Under the main plate of an outdoor robot hangs a metal trough that holds battery and computer, and the joint between them must keep out splashed water to IP54. Taking the middle of the plate's flat underside as datum, the trough's two long flanges lie between 104 and 124 mm on either side, 310 mm long; across the ends only the bare edge of a 2 mm wall meets the plate, 155 to 157 mm from the middle. Six M5 screws at x −70, 0 and 70, 114 mm to either side, pull the trough up against steel washers 10 mm across and 1 mm thick, which set the gap. The joint is opened only for repair. We build 100 robots a year, with one such seal in each.

The gap is fixed at 1 mm by the washers, so the seal only has to fill it with a steady squeeze. Foam 1.5 mm thick is pressed by a third, however hard the screws are tightened.

The ring measures 322 x 248 outside and 302 x 208 inside, with 6 mm corners. Its long sides are 20 mm wide and cover the whole flange. Its end strips are 10 mm wide and reach from 151 to 161 mm, so the 2 mm wall edge lands on foam with 4 mm to spare on either side.

Six holes of 10.5 mm let the washers lie inside the foam and touch metal on both faces; 4.75 mm of foam remains on each side of every hole. The shape is flat and needed only 100 times a year, so it is cut by laser from sheet, with no die.

The part in build123d (millimetres):

```python
"""Bay gasket, the foam ring between plate and trough, drawn unsqueezed. z counts from the ground: the plate's underside, the brief's datum, lies at z = 216."""

from functools import cache
from build123d import *

PLATE_Z = 216
BAY_L = 310
BAY_W = 208
BAY_FLANGE = 20
GASKET_T = 1.5
GASKET_HOLE = 10.5
BAY_SCREWS = [(x, s * (BAY_W + BAY_FLANGE) / 2) for x in (-70, 0, 70) for s in (-1, 1)]


def circles(points, d, mode=Mode.SUBTRACT):
    with Locations(*points):
        Circle(d / 2, mode=mode)


def gasket(outside, opening, screws, z, y=0):
    with BuildPart() as part:
        with BuildSketch(Plane.XY.offset(z)):
            with Locations((0, y)):
                RectangleRounded(*outside, 6)
                RectangleRounded(*opening, 6, mode=Mode.SUBTRACT)
            circles(screws, GASKET_HOLE)
        extrude(amount=GASKET_T)
    return part.part


@cache
def make_bay_gasket():
    return gasket((BAY_L + 12, BAY_W + 2 * BAY_FLANGE), (BAY_L - 8, BAY_W), BAY_SCREWS, PLATE_Z - GASKET_T)


result = make_bay_gasket()
```
